Background: a trailer mover's drive wheel is turned by an 08B-1 roller chain (12.7 mm pitch, 7.75 mm between its inner plates). We need the chain wheel that bolts to it.

Requirements:
- The driving pinion has 11 teeth and turns at 33 rpm; the wheel should turn at about 18 rpm.
- Peak torque 149 N m, in both directions.
- It is centred on a spigot of 46.97 mm.
- Six M6 bolts on a radius of 29 mm clamp it between spacers to the wheel.
- A side disc is screwed to it with six M5 screws on the same radius, midway between the bolts.
- A rubber belt passes round outside the chain, its inside at 52 mm radius; the chain's plates stand 5.9 mm beyond its pins.
- Outdoors, with grit. Yearly need: 2,000.

The ratio asks for 11 × 33 / 18 = 20 teeth. Their pitch radius is 40.6 mm, so the chain's plates reach 46.5 mm and pass 5.5 mm inside the belt.

I cut it from 6 mm C45 plate, which enters the chain's 7.75 mm with room to spare. At 18 rpm laser-cut teeth are good enough, and hobbing would add cost for nothing. The bore does matter, so the blank is held by its teeth and bored to 47 H7 for the spigot, then drilled and tapped. Zinc plating protects it.

The six bolt holes are 6.6 mm, so friction carries the torque: 149 / (6 × 0.029) = 860 N a bolt, or 5.7 kN of clamping at a friction of 0.15. The holes leave 2.2 mm to the bore and 3.9 mm to the tooth roots. The six M5 threads lie between them.

The part in CadQuery (millimetres):

```python
"""Wheel sprocket. The outer disc is screwed to it, between the bolts."""

import math
import cadquery as cq

CLEAR = {3: 3.4, 4: 4.5, 5: 5.5, 6: 6.6, 8: 9}  # clearance holes, ISO 273
LOBE_R = 29
LOBES = 6
HUB_SPIGOT = 47
CHAIN_PITCH = 12.7
CHAIN_ROLLER = 8.51
LARGE_TEETH = 20
SPROCKET_T = 6
TIP_OVER_PITCH = 2.2
LOBE_HALF_STEP = 180 / LOBES


def pitch_radius(teeth):
    return CHAIN_PITCH / 2 / math.sin(math.pi / teeth)


def gap_form(teeth):
    """ISO 606: radius of a roller's seat, radius of the flank, and half the angle that the seat spans."""
    return 0.52 * CHAIN_ROLLER, 0.12 * CHAIN_ROLLER * (teeth + 2), math.radians(65 - 45 / teeth)


def sprocket_gap(teeth):
    """It points along +x."""
    pitch, (seat, flank, span) = pitch_radius(teeth), gap_form(teeth)
    center_x = pitch - (seat + flank) * math.cos(span)
    center_y = (seat + flank) * math.sin(span)

    def rise(angle):
        return center_x + flank * math.cos(angle - span), center_y + flank * math.sin(angle - span)

    turn = (TIP_OVER_PITCH + 3.4) / flank
    (x0, y0), (x1, y1), (x2, y2) = rise(0), rise(turn / 2), rise(turn)
    return (
        cq.Workplane("XY")
        .moveTo(x2, -y2)
        .threePointArc((x1, -y1), (x0, -y0))
        .threePointArc((pitch - seat, 0), (x0, y0))
        .threePointArc((x1, y1), (x2, y2))
        .close()
        .extrude(SPROCKET_T)
    )


def sprocket_blank(teeth, bore=HUB_SPIGOT):
    blank = (
        cq.Workplane("XY")
        .circle(pitch_radius(teeth) + TIP_OVER_PITCH)
        .circle(bore / 2)
        .extrude(SPROCKET_T)
    )
    gap = sprocket_gap(teeth)
    for i in range(teeth):
        blank = blank.cut(gap.rotate((0, 0, 0), (0, 0, 1), i * 360 / teeth))
    return blank


sprocket = (
    sprocket_blank(LARGE_TEETH)
    .faces(">Z")
    .workplane(origin=(0, 0, 0))
    .polarArray(LOBE_R, 0, 360, LOBES)
    .hole(CLEAR[6])
    .faces(">Z")
    .workplane(origin=(0, 0, 0))
    .polarArray(LOBE_R, LOBE_HALF_STEP, 360, LOBES)
    .hole(5)
)

result = sprocket
```
